Between a robot's forearm-roll output and its wrist fork lies a gap of 81 mm, which needs a rigid, hollow link. Both neighbours have a Ø84 register at least 3 mm deep, twelve M5 threads on Ø102, over 9 mm deep and the first at 0°, and a Ø4 dowel on that circle at 105°, which stands out 4 mm; the output also has a Ø4 gauge-pin hole at radius 55 and 15°, which must stay usable. Angles count anticlockwise, seen from the fork. The link carries up to 157 N m in bending and 56 N m in torsion, and four cables wind and unwind inside it in two loose turns that measure about 62 mm over the outside at rest. All screws go in from the space between the two joints, and the volume is 300 a year.

Everything here is round, so the link is turned from 6061-T6 bar and then drilled; at this volume a casting pattern would save little.

The cables set the bore: Ø78 leaves 8 mm around the coil for opening. With a Ø90 waist the wall is 6 mm. Its section modulus is 31,000 mm³, so 157 N m gives only 5 MPa: stiffness and clamping in the lathe ask for the wall, not strength.

Flanges of Ø118 × 11 and Ø114 × 12 carry the twelve screws at each end. They leave 58 mm between them, enough to bring in an M5 × 20 with its head from the side. The heads clear the waist by under 2 mm, and the opposite flange stands over them, so an angled key is needed.

Spigots of Ø83.9 × 3 mm centre both ends. Slip-fit Ø4 holes take the dowels, and one more passes the gauge pin.

The model, in CadQuery:

```python
"""Neck."""

from math import cos, radians, sin, tan
import cadquery as cq

LEAD_IN = 0.5
EASY_PLAY = 0.1
CLEARANCE = {2.5: 2.9, 3: 3.4, 4: 4.5, 5: 5.5, 6: 6.6, 8: 9, 10: 11, 14: 15.5}
DRILL_POINT = tan(radians(20))
REAM_LOOSE = 0.03
ZERO_HOLE = 4 + REAM_LOOSE  # an axis stands at zero when a gauge pin goes through its two zero holes


def polar(r, angle):
    return r * cos(radians(angle)), r * sin(radians(angle))


def circle_of(count, d, start=0):
    return [polar(d / 2, start + 360 * k / count) for k in range(count)]


J4_ZERO = [polar(55, 15)]
NECK_PILOT = 84
NECK_SPIGOT_H = 3
NECK_BORE = 78
NECK_SPIGOT = NECK_PILOT - EASY_PLAY
NECK_L, NECK_D, NECK_REAR, NECK_FRONT = 81, 90, (118, 11), (114, 12)
NECK_BOLTS, NECK_DOWEL = circle_of(12, 102), [polar(51, 105)]


def disc(d, z, height):
    return cq.Workplane("XY", origin=(0, 0, z)).circle(d / 2).extrude(height)


def flange(d, z, height):
    """A disc with both rims chamfered."""
    return disc(d, z, height).edges("%CIRCLE").chamfer(LEAD_IN)


def reamed(d, depth):
    """A blind reamed hole that goes up from z = 0, drilled 1 mm deeper."""
    r, drilled = d / 2, depth + 1
    return (
        cq.Workplane("XZ")
        .polyline([(0, 0), (r, 0), (r, drilled), (0, drilled + r * DRILL_POINT)])
        .close()
        .revolve(360, (0, 0, 0), (0, 1, 0))
    )


# Tube with a flange and a spigot at each end
length = NECK_L + 2 * NECK_SPIGOT_H
neck = (
    disc(NECK_SPIGOT, -NECK_SPIGOT_H, length)
    .union(disc(NECK_D, NECK_REAR[1], NECK_L - NECK_FRONT[1] - NECK_REAR[1]))
    .union(flange(NECK_REAR[0], 0, NECK_REAR[1]))
    .union(flange(NECK_FRONT[0], NECK_L - NECK_FRONT[1], NECK_FRONT[1]))
    .cut(disc(NECK_BORE, -NECK_SPIGOT_H, length))
    .faces("<Z or >Z").edges().chamfer(LEAD_IN)
)

# Bolt holes through both flanges, zero hole through the rear one
neck = neck.cut(cq.Workplane("XY").pushPoints(NECK_BOLTS).circle(CLEARANCE[5] / 2).extrude(NECK_L))
neck = neck.cut(cq.Workplane("XY").pushPoints(J4_ZERO).circle(ZERO_HOLE / 2).extrude(NECK_REAR[1]))

# A dowel hole in each flange's outer face
pin = reamed(4 + REAM_LOOSE, 5)
for x, y in NECK_DOWEL:
    neck = neck.cut(pin.translate((x, y, 0)))
    neck = neck.cut(pin.mirror("XY").translate((x, y, NECK_L)))

result = neck
```
